- Floor of an indoor robot of 43 kg; its underside is 50 mm above the ground. 60 a year.
- Datum: body axis, y to the rear.
- M6 joints: posts (±124, -125), (±92, 148); castor bridge (±86, -205), (±86, -17); wheel brackets (±198, -55/5/60); tail bracket (±41, 108/178).
- M4 joints: eight skirt pegs at R234, ±30, ±49, ±131 and ±142° from the front; electrics (±38, 29/79), (-115, 65/115), (128, 48/124), (72, 90/120), (-68, 85/145).
- Skirt tabs bear on its rim at R245, at the pegs' angles.
- The castor swings within R60 about (0, -197).
- A tail arm 47 wide swings down behind y = 125, and rests on the plate there.
- Tyres begin at x = ±213; skirts leave R255.
- Loads: 136 N a wheel, 149 N at the castor.
- Diodes at (72, 105) need a heat sink; the minus bar at (-68, 115) earths the frame. Air must enter from below.

Everything bolts to one flat part, so I laser-cut it from 5 mm aluminium. That thickness gives an M4 thread seven turns, and the electrics need no nuts underneath. The M6 feet get 8.7 mm holes for clinch nuts, since nobody can hold a spanner under the plate; the posts get 6.6 mm clearance holes.

The outline is a 245 mm radius, which the skirt tabs need, cut off at x = ±208 to leave 5 mm to the tyres, and at y = 202 behind. A notch of 64 mm radius clears the castor by 4 mm. The tail slot is 50 mm wide, 1.5 mm clear each side of the arm, and its front edge is the arm's rest.

A 120 x 110 mm window lets air in, and leaves a 23 mm web behind the castor notch. Outline and window are chamfered 0.3 mm for the hands that reach them. The powder coat is masked at threads, diodes and minus bar, and on top under the posts and the M6 feet, whose own undersides stay bare too: through the coat, the minus bar would surely earth only this plate.

The part in build123d (millimetres):

```python
"""Base plate."""

import math
from build123d import *

PEG_R = 234
FOOT_TAB_ANGLES = (-30, 30, 49, 131, 142, 218, 229, 311)  # two a panel: front, left, rear, right
BASE_Z, BASE_T, BASE_R, BASE_X, BASE_REAR = 50, 5, 245, 208, 202
EDGE_BREAK = 0.3  # on the outline and the window, where a hand meets them
FLOOR = BASE_Z + BASE_T
LOWER_POSTS = [(x * s, y) for x, y in ((124, -125), (92, 148)) for s in (-1, 1)]
CASTOR_Y = -197
CASTOR_ROOM = 64
BRIDGE_BOLT_X = 86
BRIDGE_BOLT_YS = (-205, -17)
TAIL_Y = 105
TAIL_Z = 82
TAIL_DROP = 21
TAIL_W = 47
TAIL_DEPTH = 18
TAIL_BOLT_X = 41
TAIL_BOLT_YS = (108, 178)
BRACKET_BOLT_X = 198
BRACKET_BOLT_YS = (-55, 5, 60)
MOTOR_BRIDGE, RELAY, CONVERTER, DIODES, MINUS_BAR = ((0, 54), (76, 50)), ((-115, 90), (0, 50)), ((128, 86), (0, 76)), ((72, 105), (0, 30)), ((-68, 115), (0, 60))
CLEAR = {2: 2.4, 2.5: 2.9, 3: 3.4, 4: 4.5, 5: 5.5, 6: 6.6}
CLINCH_HOLE = {4: 5.4, 6: 8.7}
CUT, KEEP = Mode.SUBTRACT, Mode.INTERSECT


def ring(r, angles):
    """Points on a circle, by their angle from the front (-Y)."""
    return [(r * math.sin(math.radians(a)), -r * math.cos(math.radians(a))) for a in angles]


def four(x, y):
    return [(x * i, y * j) for j in (-1, 1) for i in (-1, 1)]


def fixings(centre, pitch):
    return sorted({(centre[0] + x, centre[1] + y) for x, y in four(pitch[0] / 2, pitch[1] / 2)})


BRIDGE_FEET = [(side * BRIDGE_BOLT_X, y) for side in (1, -1) for y in BRIDGE_BOLT_YS]
PEGS = ring(PEG_R, FOOT_TAB_ANGLES)
TAIL_FEET = [(side * TAIL_BOLT_X, y) for side in (1, -1) for y in TAIL_BOLT_YS]
TAIL_REST_Y = TAIL_Y + ((TAIL_Z - FLOOR) * math.cos(math.radians(TAIL_DROP)) - TAIL_DEPTH) / math.sin(math.radians(TAIL_DROP))  # where the arm lies on the base plate
BRACKET_FEET = [(side * BRACKET_BOLT_X, y) for side in (1, -1) for y in BRACKET_BOLT_YS]
BASE_TAPS = [p for held in (MOTOR_BRIDGE, RELAY, CONVERTER, DIODES, MINUS_BAR) for p in fixings(*held)]


def circles(points, d):
    with Locations(*points):
        Circle(d / 2, mode=CUT)


def base_blank():
    with BuildPart() as blank:
        with BuildSketch() as outline:
            Circle(BASE_R)
            with Locations((0, BASE_REAR)):
                Rectangle(2 * BASE_X, 2 * BASE_R, align=(Align.CENTER, Align.MAX), mode=KEEP)
            circles([(0, CASTOR_Y)], 2 * CASTOR_ROOM)
            with Locations((0, TAIL_REST_Y + EDGE_BREAK)):
                Rectangle(TAIL_W + 3, BASE_R, align=(Align.CENTER, Align.MIN), mode=CUT)
            fillet(outline.vertices(), 6)
            with Locations((0, -55)):
                RectangleRounded(120, 110, 20, mode=CUT)  # air comes in under the bridge
            circles(LOWER_POSTS, CLEAR[6])
            circles(BRIDGE_FEET + BRACKET_FEET + TAIL_FEET, CLINCH_HOLE[6])
            circles(BASE_TAPS + PEGS, 4)
        extrude(amount=BASE_T)
    return blank.part


def rims(face):
    """A plate's outline and windows, without its round holes."""
    return [wire for wire in (face.outer_wire(), *face.inner_wires()) if len(wire.edges()) > 1]


with BuildPart() as plate:
    add(base_blank())
    chamfer([edge for face in plate.faces().filter_by(Plane.XY) for wire in rims(face) for edge in wire.edges()], EDGE_BREAK)

result = plate.part
```
